This fixed housing carries a robot's turning arm, with the first axis's drive and last stop. Datum: turning axis on the table.

- Foot plate: top at 10 mm; five M6 screws on a 164 mm circle at 0°, ±60°, ±120° from forward; 6 mm pins at ±90°.
- Gear unit: 112 mm body from below, eight M5 screws on 123 mm. They also clamp a drive plate, top at 51 mm: 136 mm across round the gear unit, and 84 mm wide where it runs out to the rear above belt and cables.
- Encoder head: 100 mm across, underside at 107 mm.
- Stop ring: 157 mm across, slides at 112 mm. Its block has an 8 mm dowel, 65 mm behind the axis, loaded with 7 kN, and M6 screws 11° to each side.
- Shaft seal: 165 × 4 mm. Turntable: 188 mm across, underside at 157 mm.
- Rear box: M4 screws 60 mm behind the axis and 72.6 mm to each side, at 40, 82 and 124 mm.
- Circuit board at the rear: M3 supports on 22 × 26 mm, centred at 75 mm; M4 earth screw.
- Coolant mist; 300 a year.

Seats of many diameters on one axis, in a hollow body, suit a cored A356 casting with turned bores. It is cast lying down. The 176 mm waist between two 188 mm collars then leaves the mould freely and needs no cut.

Inside, a shelf at 51 mm takes the drive plate and gear unit, and a ledge at 112 mm carries the stop ring. Between them the core opens to 156 mm, which leaves a 10 mm wall instead of a solid mass. The ledge is also 10 mm thick, so the stop's dowel presses it with 7,000 / (8 × 10) = 88 MPa.

A notch 110 mm wide, up to the shelf, lets drive plate, belt and cables out to the rear. Cast pads carry the box's threads, and a milled flat at the rear carries the board. The flat leaves 5 mm of the wall, and 5.8 mm at the two upper M3 holes, which therefore run through; the supports' 5 mm studs still have full thread. The top ends at 156 mm, 1 mm under the turntable. Powder coat covers the outside, with the fits, the threads and a 12 mm round at the earth screw masked: the earth lug must sit on bare metal.

The part in build123d (millimetres):

```python
"""Base housing."""

import math
from typing import NamedTuple
from build123d import *

DRAFT = 1.1  # on castings and mouldings
STOCK = 2  # on cast faces that are machined
LEAD_IN = 0.5
PIN_PRESS = 0.03
PITCH = {3: 0.5, 4: 0.7, 5: 0.8, 6: 1.0}
X, Y, Z = Vector(1, 0, 0), Vector(0, 1, 0), Vector(0, 0, 1)
BELT_SIDE, CABLE_SIDE = 1, -1
SIDES = (BELT_SIDE, CABLE_SIDE)


class Reducer(NamedTuple):
    """Cycloidal gear unit; its flange bears on z = 0, the input points to +z and the output to -z.
    One that sits behind a wall has threads in its end, and its flange is only a spigot through that wall."""
    ratio: int
    flange: float
    flange_t: float
    circle: float
    screw: int
    screws: int
    body: float
    length: float
    output: float
    output_h: float
    output_circle: float
    output_screw: int
    shaft: float
    hollow: float
    grams: int
    pin_circle: float = 0
    pin: tuple = (6, 16)
    wall: float = 0


class Ring(NamedTuple):
    bore: float
    outside: float
    width: float


class Encoder(NamedTuple):
    """A code ring, which is glued against a shoulder of the shaft and passes the bearing with it, and the read head round it."""
    bore: float
    ring: float
    outside: float
    width: float


REDUCERS = {
    1: Reducer(59, 134, 8, 123, 5, 8, 112, 48, 70, 4, 56, 6, 44, 38, 4200, pin_circle=56, pin=(8, 20)),
    2: Reducer(119, 70, 0, 83, 5, 12, 95, 70, 70, 4, 38, 6, 17, 0, 3700, pin_circle=44, pin=(8, 20), wall=8),
    3: Reducer(75, 82, 7, 74, 4, 8, 66, 46, 52, 4, 36, 5, 14, 0, 1350, pin_circle=40),
    4: Reducer(21, 82, 7, 74, 4, 6, 66, 46, 44, 4, 34, 4, 26, 21, 1100),
    5: Reducer(33, 70, 6, 61, 3, 6, 52, 16, 40, 2.5, 23, 3, 8, 0, 380, pin_circle=27, pin=(4, 10)),
}
ENCODERS = {1: Encoder(80, 88, 100, 8), **dict.fromkeys((2, 3, 4), Encoder(42, 49, 62, 5)), 5: Encoder(26, 29, 36, 3), 6: Encoder(32, 37, 44, 5)}
SEALS = {1: Ring(150, 165, 4), 2: Ring(95, 105, 5), 3: Ring(66, 76, 5), 5: Ring(52, 60, 4), 6: Ring(38, 48, 4)}
ENCODER_LAND = 1
FOOT_T = 10
FOOT_CIRCLE = 164
BASE_R, COLLAR_R, BASE_TOP = 88, 94, 156
COLLAR_LOW, COLLAR_HIGH, COLLAR_BEVEL = 25, 141, 6
BASE_SKIRT_R, BASE_ROOM_R, BASE_ROOM, BASE_SHELF, LEDGE_Z = 70, 78, (70, 102), 51, 112
NOTCH_W, BOX_PAD_W, BOARD_FLAT, BASE_PORT_Z = 110, 11, 83, 99
DISC_UNDER = 147
STOP_R = 65
STOP_PLAY = 0.5
STOP_RING = Ring(103, 157, DISC_UNDER - STOP_PLAY - LEDGE_Z)
STOP_SCREWS = 11
BOX_FRONT = -53
BOX_REAR = -183
BOX_WALL = 3
BOX_FRONT_W = 76
BOX_REAR_W = 68
BOX_SCREW_X = -60
BOX_SCREW_Z = (40, 82, 124)
MAIN_BOARD_Z = 75
MAIN_BOARD_HOLES = (22, 26)
EARTH_AT = (20, 105)


class Holes(NamedTuple):
    """A row of like holes. way points out of the metal; seat is a counterbore (d, depth), sink a countersink's diameter."""
    way: Vector
    points: list
    d: float
    depth: float
    kind: str = "drill"
    through: bool = False
    seat: tuple = (0, 0)
    sink: float = 0
    moulded: bool = False

    @property
    def drill_d(self):
        return round(self.d - {"tap": PITCH.get(self.d), "ream": 0.2, "drill": 0}[self.kind], 1)

    @property
    def drill_depth(self):
        return self.depth + (0 if self.through else {"tap": 3 * PITCH.get(self.d, 0), "ream": 1, "drill": 0}[self.kind])

    def places(self, below=None):
        """Where the screws bear, or a depth below the mouth."""
        drop = self.seat[1] if below is None else below
        return [Plane(Vector(p) - self.way * drop, z_dir=self.way).location for p in self.points]


class Bore(NamedTuple):
    """A stepped bore: (d, depth from the mouth, is it a fit) for each step. The mouth has a lead-in."""
    way: Vector
    at: Vector
    steps: list


def tapped(way, points, d, depth, through=False):
    return Holes(way, points, d, depth, "tap", through)


def reamed(way, points, d, depth, through=False):
    return Holes(way, points, d, depth, "ream", through)


def polar(r, angle):
    return Vector(r, 0).rotate(Axis.Z, angle)


def bolt_circle(d, count, at, way=Z, start=0):
    plane = Plane(at, x_dir=Y if abs(way.X) else X, z_dir=X if abs(way.X) else Z)
    return [plane.from_local_coords(polar(d / 2, start + 360 * k / count)) for k in range(count)]


def bevelled(points):
    """A turned section (r, z); a third number chamfers that corner."""
    out = []
    for before, p, after in zip(points[-1:] + points[:-1], points, points[1:] + points[:1]):
        here = Vector(*p[:2])
        out += [here + (Vector(*q[:2]) - here).normalized() * p[2] for q in (before, after)] if len(p) > 2 else [here]
    return [(p.X, p.Y) for p in out]


def section(points, plane=Plane.XZ):
    with BuildSketch(plane) as sketch:
        with BuildLine():
            Polyline(*bevelled(list(points)), close=True)
        make_face()
    return sketch.sketch


def turned(points, place=Location()):
    with BuildPart() as part:
        revolve(section(points), Axis.Z)
    return part.part.moved(place)


def hole_shape(h):
    r, core, draft = h.d / 2, h.drill_d / 2, h.moulded * taper(h.seat[1] or h.depth / 2)
    if h.sink:
        mouth = [(h.sink / 2, 1), (h.sink / 2, 0), (r, r - h.sink / 2)]
    elif h.seat[0]:
        mouth = [(h.seat[0] / 2 + draft, 0), (h.seat[0] / 2, -h.seat[1]), (r, -h.seat[1])]
    else:
        mouth = [(r + draft, 0)]
    pilot = [(core, -h.depth), (core, -h.drill_depth)] if h.drill_depth > h.depth else []
    return turned([(0, mouth[0][1]), *mouth, (r, -h.depth), *pilot, (0, -h.drill_depth - (0 if h.through else 0.6 * core))])


def bore_shape(b):
    tops = [0] + [depth for _, depth, _ in b.steps]
    wall = [p for (d, depth, _), top in zip(b.steps, tops) for p in ((d / 2, -top), (d / 2, -depth))]
    return turned([(0, 0), (wall[0][0] + LEAD_IN, 0), (wall[0][0], -LEAD_IN), *wall[1:], (0, -tops[-1])])


def machine(features):
    """Cuts bores and rows of holes into the part that is being built."""
    for f in features.values():
        shape, points = (bore_shape(f), [f.at]) if isinstance(f, Bore) else (hole_shape(f), f.points)
        add([shape.moved(Plane(p, z_dir=f.way).location) for p in points], mode=Mode.SUBTRACT)


def taper(depth):
    return depth * math.tan(math.radians(DRAFT))


def drafted_slab(half, start=-400, length=900, grow=-1):
    """A slab across Z, whose faces have draft from the parting at y = 0."""
    reach = 100
    edge = half + grow * taper(reach)
    with BuildPart() as slab:
        extrude(section([(0, half), (-reach, edge), (-reach, -edge), (0, -half), (reach, -edge), (reach, edge)], Plane.YZ.offset(start)), length, dir=X)
    return slab.part


def gear_circle(r, z):
    return bolt_circle(r.circle, r.screws, Z * z, start=180 / r.screws)


def main_board_holes():
    return [(x * MAIN_BOARD_HOLES[0] / 2, y * MAIN_BOARD_HOLES[1] / 2) for x in (1, -1) for y in (1, -1)]


FOOT_SCREWS = [polar(FOOT_CIRCLE / 2, angle) for angle in (0, 60, 120, 240, 300)]
FOOT_DOWELS = [polar(FOOT_CIRCLE / 2, angle) for angle in (90, 270)]
ENCODER_1_Z, SEAL_1_Z = LEDGE_Z - 5, BASE_TOP - SEALS[1].width - LEAD_IN
STOP_ROOM_R, LEDGE_R = STOP_RING.outside / 2 + STOP_PLAY, ENCODERS[1].outside / 2 - ENCODER_LAND
BASE_INSIDE = [(SEALS[1].outside / 2, BASE_TOP, LEAD_IN), (SEALS[1].outside / 2, SEAL_1_Z), (STOP_ROOM_R, SEAL_1_Z, LEAD_IN), (STOP_ROOM_R, LEDGE_Z),
               (ENCODERS[1].outside / 2, LEDGE_Z, LEAD_IN), (ENCODERS[1].outside / 2, ENCODER_1_Z), (LEDGE_R, ENCODER_1_Z), (LEDGE_R, sum(BASE_ROOM) / 2),
               (REDUCERS[1].body / 2, sum(BASE_ROOM) / 2), (REDUCERS[1].body / 2, BASE_SHELF, LEAD_IN), (BASE_SKIRT_R, BASE_SHELF), (BASE_SKIRT_R, FOOT_T, LEAD_IN)]
STOP_BLOCK_SCREWS, STOP_BLOCK_DOWEL = [polar(STOP_R, 180 + hand * STOP_SCREWS) for hand in (1, -1)], polar(STOP_R, 180)
WAIST_Z = (COLLAR_LOW + COLLAR_BEVEL, COLLAR_HIGH - COLLAR_BEVEL)
BASE_TURNED = [*BASE_INSIDE, (COLLAR_R, FOOT_T, LEAD_IN), (COLLAR_R, WAIST_Z[0]), (COLLAR_R + 10, WAIST_Z[0]), (COLLAR_R + 10, WAIST_Z[1]), (COLLAR_R, WAIST_Z[1]), (COLLAR_R, BASE_TOP, LEAD_IN)]
BOX_SLANT = math.degrees(math.atan((BOX_FRONT_W - BOX_REAR_W) / (BOX_FRONT - BOX_REAR)))
BOX_WAY = {side: polar(1, side * (90 + BOX_SLANT)) for side in SIDES}
BOX_PAD = {side: Vector(BOX_SCREW_X, side * (BOX_FRONT_W - BOX_WALL + (BOX_SCREW_X - BOX_FRONT) * math.tan(math.radians(BOX_SLANT))), BOX_SCREW_Z[1]) for side in SIDES}
BOX_THREADS = {side: tapped(BOX_WAY[side], [BOX_PAD[side] + Z * (z - BOX_SCREW_Z[1]) for z in BOX_SCREW_Z], 4, 10.5) for side in SIDES}
BASE = {
    "stop screws": tapped(Z, [p + Z * LEDGE_Z for p in STOP_BLOCK_SCREWS], 6, LEDGE_Z - BASE_ROOM[1], True),
    "stop dowel": reamed(Z, [STOP_BLOCK_DOWEL + Z * LEDGE_Z], 8 - PIN_PRESS, LEDGE_Z - BASE_ROOM[1], True),
    "gear": tapped(-Z, gear_circle(REDUCERS[1], BASE_SHELF), 5, 14),
    "foot": tapped(-Z, [p + Z * FOOT_T for p in FOOT_SCREWS], 6, 14),
    "dowels": reamed(-Z, [p + Z * FOOT_T for p in FOOT_DOWELS], 6, 8),
    "board": tapped(-X, [Vector(-BOARD_FLAT, y, MAIN_BOARD_Z + z) for y, z in main_board_holes()], 3, 7),
    "earth": tapped(-X, [Vector(-BOARD_FLAT, *EARTH_AT)], 4, 9),
    "encoder lead": Holes(-X, [Vector(-BOARD_FLAT, 0, BASE_PORT_Z)], 5, 8, through=True),
}
BOARD_SEAT_Z = (BASE_SHELF + 5, LEDGE_Z)
BOX_PAD_LENGTH = WAIST_Z[1] - WAIST_Z[0] - 6


def box_pad(side, stock=0):
    """A pad for the rear box's screws."""
    with BuildPart() as pad:
        with BuildSketch(Plane(BOX_PAD[side] + Y * side * STOCK * 1.5, x_dir=X, z_dir=-Y * side)):
            RectangleRounded(BOX_PAD_W, BOX_PAD_LENGTH, 4)
        extrude(amount=22, taper=-2)
        split(bisect_by=Plane(BOX_PAD[side], z_dir=-BOX_WAY[side]).offset(-stock))
    return pad.part


def base_casting(stock=STOCK):
    """Cast lying, so that the waist needs no cut."""
    rim, low, high = COLLAR_R + STOCK, FOOT_T - STOCK, BASE_TOP + STOCK
    with BuildPart() as casting:
        revolve(section([(0, low - STOCK), (rim, low - STOCK), (rim, COLLAR_LOW - STOCK), (BASE_R, COLLAR_LOW + COLLAR_BEVEL), (BASE_R, COLLAR_HIGH - COLLAR_BEVEL),
                         (rim, COLLAR_HIGH + STOCK), (rim, high + STOCK), (0, high + STOCK)]), Axis.Z)
        add(drafted_slab((high - low) / 2 + taper(rim)).moved(Pos(0, 0, (low + high) / 2)), mode=Mode.INTERSECT)
        add([box_pad(side, stock) for side in SIDES])
    return casting.part


def base_core():
    bore, skirt, ledge, seat = (r - STOCK for r in (REDUCERS[1].body / 2, BASE_SKIRT_R, LEDGE_R, STOP_ROOM_R))
    low, high = FOOT_T - 30, BASE_TOP + 30
    return turned([(0, low), (skirt, low), (skirt, BASE_SHELF - STOCK, 2), (bore, BASE_SHELF - STOCK), (bore, BASE_ROOM[0]), (BASE_ROOM_R, BASE_ROOM[0], 4), (BASE_ROOM_R, BASE_ROOM[1], 2),
                   (ledge, BASE_ROOM[1]), (ledge, LEDGE_Z + STOCK), (seat, LEDGE_Z + STOCK, 2), (seat, high), (0, high)])


with BuildPart() as base:
    add(base_casting(0))
    add(base_core(), mode=Mode.SUBTRACT)
    revolve(section(BASE_TURNED), Axis.Z, mode=Mode.INTERSECT)
    # notch for the drive plate, belt and harness, and a flat for the board
    with Locations((-BASE_SKIRT_R / 2, 0, BASE_SHELF)):
        Box(COLLAR_R, NOTCH_W, BASE_SHELF, align=(Align.MAX, Align.CENTER, Align.MAX), mode=Mode.SUBTRACT)
    with Locations((-BOARD_FLAT, 0, BOARD_SEAT_Z[0])):
        Box(20, BASE_R, BOARD_SEAT_Z[1] - BOARD_SEAT_Z[0], align=(Align.MAX, Align.CENTER, Align.MIN), mode=Mode.SUBTRACT)
    machine(BASE | BOX_THREADS)

result = base.part
```
